All leads of a packing cell enter its electrical cabinet, under the conveyor, through this wall. The cabinet is 1,168 mm wide and 530 mm high outside. From the wall's centre, a drive plate 640 × 260 mm stands inside on four standoffs, 17.5 mm long and welded to the wall, 610 × 230 mm apart. The wall takes seven M12 sockets, three M16 sockets, three M25 glands, two M5 earth screws, and a snap-in fan and outlet filter for 92 mm square openings; the fan reaches 50 mm inside. Most sensor leads come from the left, seen from the cabinet's front with the centre as zero and left negative; belt motor and encoder are on the right. 100 a year.

The drive plate covers the middle, so everything that passes through the wall goes round it. All sockets and glands sit in one row 190 mm below centre, 60 mm under the plate's edge, where their leads can hang down outside and bow up to the terminals inside.

The row is sorted by where leads come from: five M12 sockets from −480 to −320 mm, 40 mm apart so that fingers can turn the plugs, and the encoder and motor at 400 and 480.

The fan is at −470, beside the plate, because it needs 50 mm of depth. The outlet is 200 mm above centre, where warm air collects, so the flow crosses the left half of the drive plate.

One 1.5 mm sheet of 304, laser cut with all its openings, is welded to the shell. It is too large to tumble, so the outer edge is brushed to a 0.3 mm break.

The model, in OpenSCAD:

```openscad
// Cabinet back. Origin in the middle of its inner face; seen from the cabinet's front, X is to the right and Y downward, and Z points out of the cabinet.

$fn = 96;
eps = 0.01;

CLEAR_5 = 5.5;
EDGE_BREAK = 0.3;   // on cut edges that a hand meets, where the piece is too large to tumble
BOX_W = 1168;
BOX_H = 530;
BOX_T = 1.5;
LOCK_Z = 200;
ENTRY_Y = 190;
SOCKET_HOLE_D = 12.3;
STOP_HOLE_D = 16.3;
GLAND_HOLE_D = 25.3;
VENT_CUT = 92;
SOCKETS_X = [
    -480,   // Camera socket
    -440,   // Sensor socket
    -400,   // Manifold socket
    -360,   // Door socket
    -320,   // Data socket
    400,    // Encoder socket
    480     // Motor socket
];
BOX_SOCKETS = [for (x = SOCKETS_X) [x, ENTRY_Y]];
STOP_SOCKETS = [for (x = [440, -270, 525]) [x, ENTRY_Y]];
BOX_GLANDS = [for (x = [-140, -80, 300]) [x, ENTRY_Y]];
BOX_EARTHS = [[380, 110], [480, 110]];
VENTS = [[-470, 40], [0, -LOCK_Z]];


module rounded_rectangle(w, h, r) {
    offset(r = r) square([w - 2 * r, h - 2 * r], center = true);
}

// Sheet with rounded corners and a chamfer around its outer face.
module plate(w, h, t, r, c) {
    hull()
        for (x = [-1, 1] * (w / 2 - r), y = [-1, 1] * (h / 2 - r))
            translate([x, y, 0]) {
                cylinder(r = r, h = t - c);
                translate([0, 0, t - c]) cylinder(r1 = r, r2 = r - c, h = c);
            }
}

module bore(d, z0, z1, at = [[0, 0]]) {
    for (p = at)
        translate([p[0], p[1], z0 - eps])
            cylinder(d = d, h = z1 - z0 + 2 * eps);
}


difference() {
    plate(BOX_W, BOX_H, BOX_T, 2 * BOX_T, EDGE_BREAK);
    for (p = VENTS)
        translate([p[0], p[1], -eps])
            linear_extrude(BOX_T + 2 * eps)
                rounded_rectangle(VENT_CUT, VENT_CUT, 1);
    bore(SOCKET_HOLE_D, 0, BOX_T, BOX_SOCKETS);
    bore(STOP_HOLE_D, 0, BOX_T, STOP_SOCKETS);
    bore(GLAND_HOLE_D, 0, BOX_T, BOX_GLANDS);
    bore(CLEAR_5, 0, BOX_T, BOX_EARTHS);
}
```
